Sensor supports in a microscope drive stand above a moving nut, on pillars. Each support rests on two of them. Heights are in millimetres from the top of the bracket leg that the pillar stands on.

- Leg: 10 thick, brass, with an M4 thread right through.
- Support: 1.52 sheet, underside at 35, held by an M3 screw that reaches 5.3 into the pillar.
- The support's outer edge is bent down beside its pillars, to 7.5 below its underside. The inner face of that edge is 3.8 from the pillar's axis, and the bend's inside radius is 1.5.
- The neighbouring pillar's axis is 9 away.
- Screw heads on the moving nut block pass 4.0 from the pillar's axis.
- The load is half a support and its circuit board, under 50 g, and the push of a hand plugging in a connector.
- The pillar must go in and come out from above, with no nut underneath.
- Volume: 2,400 a year, four to a drive.

The support's bent edge stands 3.8 mm from the axis and moving screw heads pass at 4.0 mm, so the radius is 3.5 mm. That leaves about 0.3 mm to the edge, 0.5 mm to the heads, and 2 mm between neighbouring pillars.

With so little load, the process decides the material: free-cutting brass, turned complete from 7 mm bar and nickel-plated. At 2,400 a year a part that leaves the lathe with both threads done is worth having.

The shank is 35 mm long. Below it an M4 stud, 7.5 mm long, stays inside the 10 mm leg. The first 1.6 mm of the stud is relieved to 3 mm, so the shoulder pulls down flat on the leg instead of riding on the thread's run-out. The top has an M3 thread 7 mm deep, more than the screw's 5.3 mm, and a 1 mm chamfer round the edge. The chamfer makes room for the inside of the support's bend, which a square edge would foul by 0.4 mm. The flat that is left reaches 0.2 mm under the start of the bend, where the sheet has dropped only 0.01 mm.

CAD program (CadQuery, mm):

```python
"""Post."""

import math
import cadquery as cq

PITCH = {2: 0.4, 3: 0.5, 4: 0.7}
DRILL_POINT = 118
LEAD_IN = 0.3
POST_D = 7
POST_L = 35
POST_EDGE = 1
STUD_D, STUD_L, STUD_RELIEF_D, STUD_RELIEF_L, POST_THREAD = 4, 7.5, 3, 1.6, 7


def point_of(d):
    """Length of a drill's point."""
    return d / 2 / math.tan(math.radians(DRILL_POINT / 2))


def core_depth(d, depth):
    """How deep the tap drill goes under a blind thread."""
    return depth + 1.6 * PITCH[d]


def tapped(d, depth):
    """The room of a blind thread below z = 0, with the tap drill's end."""
    core, end = d - PITCH[d], core_depth(d, depth)
    outline = [(0, 0), (d / 2, 0), (d / 2, -depth), (core / 2, -depth), (core / 2, -end), (0, -end - point_of(core))]
    return cq.Workplane("XZ").polyline(outline).close().revolve(360, (0, 0), (0, 1))


post = (
    cq.Workplane("XY")
    .circle(POST_D / 2)
    .extrude(POST_L)
    .faces(">Z")
    .edges()
    .chamfer(POST_EDGE)
    .faces("<Z")
    .workplane()
    .circle(STUD_RELIEF_D / 2)
    .extrude(STUD_RELIEF_L)
    .faces("<Z")
    .workplane()
    .circle(STUD_D / 2)
    .extrude(STUD_L - STUD_RELIEF_L)
    .faces("<Z")
    .edges()
    .chamfer(LEAD_IN)
    .cut(tapped(3, POST_THREAD).translate((0, 0, POST_L)))
)

result = post
```
